A short toothed belt in a sander's drive has fixed centres, so a ball bearing pressing on its back must take up the slack. This part carries that bearing and sets its position.
- It stands on a flat steel plate, 3 mm thick, and is held by an M5 x 50 socket screw that passes through it and the plate into the motor. The screw needs at least 8 mm of thread there.
- Bearing: 6201, 12 mm bore, 32 mm outside, 10 mm wide.
- The belt is 9 mm wide and runs from 22 to 31 mm above the plate; it presses with up to 50 N.
- The fitter adjusts it from above with a spanner, then tightens the screw. Range: at least 3 mm.
- 20,000 a year.

An eccentric does the adjusting with no extra parts: the screw hole lies 1.8 mm off the bearing's axis, so turning the post moves the bearing through 3.6 mm. I turn it from free-cutting steel, 16 mm bar, then mill the flats and drill the hole.

The 16 mm foot ends in a shoulder at 21.5 mm, which puts the 10 mm bearing evenly round the belt. The journal is 12.01 mm for a light press fit, and the top is relieved to 11.6 mm so that the bearing slips on easily. Above it, two flats 9 mm apart and 3.5 mm high take the spanner. The post ends at 36 mm, so the screw has 11 mm left for the motor.

More throw would cost wall. The 5.2 mm hole now leaves 1.4 mm at its thinnest; at 2.5 mm of throw only 0.7 mm would remain.

CAD program (FreeCAD, mm):

```python
"""Jockey post."""

import FreeCAD as App
import Part
from FreeCAD import Vector

BEARINGS = {"6005": (25, 47, 12), "6804": (20, 32, 7), "6903": (17, 30, 7), "6201": (12, 32, 10)}  # bore, outside, width
JOCKEY_THROW = 1.8
JOCKEY_Z = 21.5
POST_D, POST_H, POST_FLATS, POST_FLAT_H, POST_BORE = 16, 36, 9, 3.5, 5.2
IDLER_BEARING = BEARINGS["6201"][2]
IDLER_JOURNAL = 12.01


def make_jockey_post():
    """Its origin is on the journal's axis; a spanner on the flats turns it about the screw."""
    journal, top = IDLER_JOURNAL / 2, JOCKEY_Z + IDLER_BEARING
    post = Part.makeCylinder(POST_D / 2, JOCKEY_Z).multiFuse([
        Part.makeCylinder(journal, IDLER_BEARING, Vector(0, 0, JOCKEY_Z)),
        Part.makeCone(journal, journal - 0.2, 1, Vector(0, 0, top)),
        Part.makeCylinder(journal - 0.2, POST_H - top - 1, Vector(0, 0, top + 1)),
    ])
    bore = Part.makeCylinder(POST_BORE / 2, POST_H, Vector(-JOCKEY_THROW, 0, 0))
    flats = [
        Part.makeBox(POST_D, 4, 2 * POST_FLAT_H, Vector(-POST_D / 2, y, POST_H - POST_FLAT_H))
        for y in (-POST_FLATS / 2 - 4, POST_FLATS / 2)
    ]
    return post.cut(bore).cut(flats[0]).cut(flats[1]).removeSplitter()


result = make_jockey_post()
Part.show(result)
```
